This is a dark trim piece that closes one end of the sunk field in a pool robot's white side panel. We need 60,000 a year of this hand.

Take the datum at the pocket's axis, on the floor of the field; u points to the field's end, v up, in mm. The field is 2 deep. Its edge runs along v = -31 to a corner at (-1, -31) with radius 4, on to (10, -6) with radius 20, then to (9, 14) with radius 4, and back along v = 14. Its sides open outward by 3 degrees. Toward -u the field runs on, so nothing limits the piece there.

The pocket is 7.5 across and 7.5 deep, with a 3.3 hole through its 1.6 mm floor, reachable from behind. No fixing may show outside. The piece sees sun, chlorinated water and knocks against pool walls.

Sun and chlorine point to ASA, coloured through so that scratches don't show white, and injection moulded.

The plate is 2.5 mm thick in a 2 mm field, so it stands 0.5 mm proud, with its outer edge rounded by 0.8 mm. It follows the field's edge with 0.3 mm of play at the floor. Its sides lean inward by 3 degrees to leave the mould, so the gap opens to 0.5 mm at the panel's face. The free edge toward the middle slants in step with the end.

A 6.5 mm boss reaches 7.5 mm down to the pocket's floor. It takes a 2.9 mm thread-forming screw from behind in a blind 2.3 mm hole. The hole stops 2 mm below the outer face, so nothing shows. It is 8 mm deep, and a 9.5 mm screw through the pocket's 1.6 mm floor alone would reach 7.9 mm into it. That would leave only 0.1 mm, while such screws may be 0.8 mm over length: a long one would bottom before it clamps, and could mark the face. So a stainless M3 washer, 9 mm across and 0.8 mm thick, goes under the head. The screw then reaches 7.1 mm in and leaves 0.9 mm, which is enough for the longest. One screw is enough, since the field's edge keeps the piece from turning.

The part in CadQuery (millimetres):

```python
"""Side insert, drawn where it sits on the robot: x points out of the panel, y = u + 130, z = v + 130, and the field's floor is x = 198."""

import math
import cadquery as cq

WALL = 2.5  # usual wall
GAP = 0.3  # play between mouldings
DRAFT = 1  # degrees
SMALL = {"pilot": 2.3, "boss": 6.5}  # thread-forming, stainless
PANEL_X1 = 200
RECESS_X = PANEL_X1 - 2
RECESS = [(-129, 99, 4), (129, 99, 4), (140, 124, 20), (139, 144, 4), (-139, 144, 4), (-140, 124, 20)]
SIDE_INSERT = [(111, 99, 2), *RECESS[1:4], (122, 144, 3), (122, 124, 20)]
SIDE_INSERT_SCREW = (130, 130)
Z = cq.Vector(0, 0, 1)


def lean(length, draft=DRAFT):
    return abs(length) * math.tan(math.radians(draft))


def outline(workplane, corners, inset=0):
    """A closed wire of lines and arcs; the corners run counterclockwise and are moved inward by the inset."""
    points = [cq.Vector(y, z, 0) for y, z, _ in corners]
    for k, (_, _, radius) in enumerate(corners):
        into = (points[k] - points[k - 1]).normalized()
        away = (points[(k + 1) % len(points)] - points[k]).normalized()
        turn = math.atan2(into.cross(away).z, into.dot(away))
        radius -= math.copysign(inset, turn)
        point = points[k] + Z.cross(into + away) * (inset / (1 + into.dot(away)))
        leg = radius * math.tan(abs(turn) / 2)
        start, end = point - into * leg, point + away * leg
        crest = point + (away - into).normalized() * (radius / math.cos(turn / 2) - radius)
        workplane = workplane.lineTo(start.x, start.y) if k else workplane.moveTo(start.x, start.y)
        workplane = workplane.threePointArc((crest.x, crest.y), (end.x, end.y))
    return workplane.close()


plate = outline(cq.Workplane("YZ", origin=(RECESS_X, 0, 0)), SIDE_INSERT, GAP)
plate = outline(plate.workplane(offset=WALL), SIDE_INSERT, GAP + lean(WALL, 3)).loft(ruled=True)
plate = plate.faces(">X").edges().fillet(0.8)

boss = cq.Solid.makeCone(
    SMALL["boss"] / 2,
    SMALL["boss"] / 2 - lean(7.5),
    7.5,
    cq.Vector(RECESS_X, *SIDE_INSERT_SCREW),
    cq.Vector(-1, 0, 0),
)
pilot = (
    cq.Workplane("YZ", origin=(RECESS_X - 7.5, *SIDE_INSERT_SCREW))
    .circle(SMALL["pilot"] / 2)
    .extrude(7.5 + 0.5)  # a washer of 0.8 under the head keeps a long screw off its end
)

result = plate.union(cq.Workplane(obj=boss)).cut(pilot)
```
